- Drives the tilt of a sewer camera's head, and must hold it still with the motor off.
- The wheel is bronze: module 0.8, 28 teeth, 20 degrees, cut for a right-handed single-start worm. Its axis is 16.2 mm away, over this part's middle.
- Two ball bearings, 5 × 13 × 4 mm, have their facing sides 12.5 mm from the middle.
- A small gearmotor in line turns it at 140 rpm. The motor's 3 mm shaft has a flat, measures 2.5 mm across it, and ends 11.3 mm from the middle. The motor can't take thrust.
- A slip clutch in the wheel lets go at 1.2 N m, which is 107 N along this part.
- Greased, in dry gas; 150 a year.

The wheel's pitch circle is 22.4 mm, so the 16.2 mm centre distance leaves a 10 mm pitch diameter. A single start then has a lead angle of 4.6 degrees. With a friction coefficient of 0.1 the friction angle is about 6 degrees, so the head can't drive it back.

It is turned and threaded from pre-hardened 42CrMo4, which wears well against bronze and needs no later hardening.

The thread is 14 mm long, with full height over 9.8 mm. That covers the 8.6 mm over which the wheel's tip circle passes the pitch line. Chamfered ends let the thread run out blunt.

Shoulders of 7.4 mm pass the thrust to the bearings, with 0.05 mm of float. At one end a 2.54 mm slot takes the motor's flat. It is 0.3 mm deeper than the shaft reaches, so it passes torque and no thrust.

The part in build123d (millimetres):

```python
"""Tilt worm."""

import math
from build123d import *

X, Y, Z = (1, 0, 0), (0, 1, 0), (0, 0, 1)
CUT = Mode.SUBTRACT


def box(a0, a1, b0, b1, corner=0):
    """The outline of a rectangle. A third number at a corner is its radius or, if negative, its chamfer."""
    return [(a0, b0, corner), (a1, b0, corner), (a1, b1, corner), (a0, b1, corner)]


def both(half):
    """An outline that is symmetric about its first axis, from its upper half."""
    return [*half, *[(p[0], -p[1], *p[2:]) for p in reversed(half)]]


B695 = (5, 13, 4)
WORM_FLOAT = 0.05
WORM_PLAY = 0.06
N20_BORE = 3.02
N20_FLAT = 1
TILT_M = 0.8
TILT_WORM_D = 10
TILT_THREAD = 7
TILT_BEARING_X = 12.5
TILT_MOTOR_X = 20.5
TILT_JOURNAL = B695[0] / 2 + 0.003  # k5
TILT_WORM_TIP, TILT_NECK = TILT_WORM_D / 2 + TILT_M, 3.7
TILT_WORM_HALF = [(TILT_WORM_TIP, TILT_THREAD - (TILT_WORM_TIP - TILT_NECK)), (TILT_NECK, TILT_THREAD), (TILT_NECK, TILT_BEARING_X - WORM_FLOAT / 2), (TILT_JOURNAL, TILT_BEARING_X - WORM_FLOAT / 2),
                  (TILT_JOURNAL, 16.3, -0.2), (0, 16.3)]
TILT_WORM, TILT_SLOT = both(TILT_WORM_HALF), 11  # the motor's flat drives it by a slot, and takes no thrust


def corners(points):
    """The lines and arcs of an outline, each as (start, middle of an arc or None, end)."""
    turns = []
    for before, here, after in zip(points[-1:] + points[:-1], points, points[1:] + points[:1]):
        p, size = Vector(*here[:2]), here[2] if len(here) > 2 else 0
        if not size:
            turns.append((p, None, p))
            continue
        a, b = (Vector(*before[:2]) - p).normalized(), (Vector(*after[:2]) - p).normalized()
        half = math.radians(a.get_angle(b)) / 2
        leg = size / math.tan(half) if size > 0 else -size
        middle = p + (a + b).normalized() * (size / math.sin(half) - size) if size > 0 else None
        turns.append((p + a * leg, middle, p + b * leg))
    runs = [run for turn, after in zip(turns, turns[1:] + turns[:1]) for run in (turn, (turn[2], None, after[0]))]
    return [run for run in runs if (run[0] - run[2]).length > 1e-6]


def outline(shape):
    """A face in the XY plane, from a list of corners."""
    if isinstance(shape, Face):
        return shape
    return Face(Wire([Edge.make_line(a, b) if middle is None else Edge.make_three_point_arc(a, middle, b) for a, middle, b in corners(list(shape))]))


def plane(axis, level):
    """The sketch plane across an axis: y and z across x, x and z across y, x and y across z."""
    return {X: Plane.YZ.offset(level), Y: Plane.XZ.offset(-level), Z: Plane.XY.offset(level)}[axis]


def prism(axis, start, end, shape, mode=Mode.ADD):
    """Extrudes an outline along an axis."""
    return extrude(plane(axis, min(start, end)) * outline(shape), abs(end - start), dir=axis, mode=mode)


def turned(section, mode=Mode.ADD):
    """Revolves a section of (radius, z) about z."""
    return revolve(Plane.XZ * outline(section), Axis.Z, mode=mode)


def worm_gap(module):
    """The width of a worm's groove at its root."""
    return module * (math.pi / 2 + WORM_PLAY - 2.5 * math.tan(math.radians(20)))


def worm_thread(module, d, start, end):
    """Cuts a right-handed single groove that passes +x at z = 0."""
    lead, root, out = math.pi * module, d / 2 - 1.25 * module, d / 2 + 1.1 * module
    low, high = worm_gap(module) / 2, worm_gap(module) / 2 + (out - root) * math.tan(math.radians(20))
    section = Plane.XZ * outline([(root, -low), (out, -high), (out, high), (root, low)])
    one = Solid.sweep(section, Wire([Edge.make_helix(lead, lead, d / 2)]), is_frenet=True)
    room = Solid.make_cylinder(d, end - start, Plane.XY.offset(start))
    for k in range(math.floor((start - high) / lead), math.ceil((end + high) / lead)):
        add((Pos(0, 0, k * lead) * one) & room, mode=CUT)


with BuildPart() as worm:
    turned(TILT_WORM)
    worm_thread(TILT_M, TILT_WORM_D, -TILT_THREAD, TILT_THREAD)
    prism(Z, TILT_SLOT, TILT_MOTOR_X, box(-N20_BORE / 2 - 0.01, N20_FLAT + 0.02, -5, 5), CUT)

result = worm.part
```
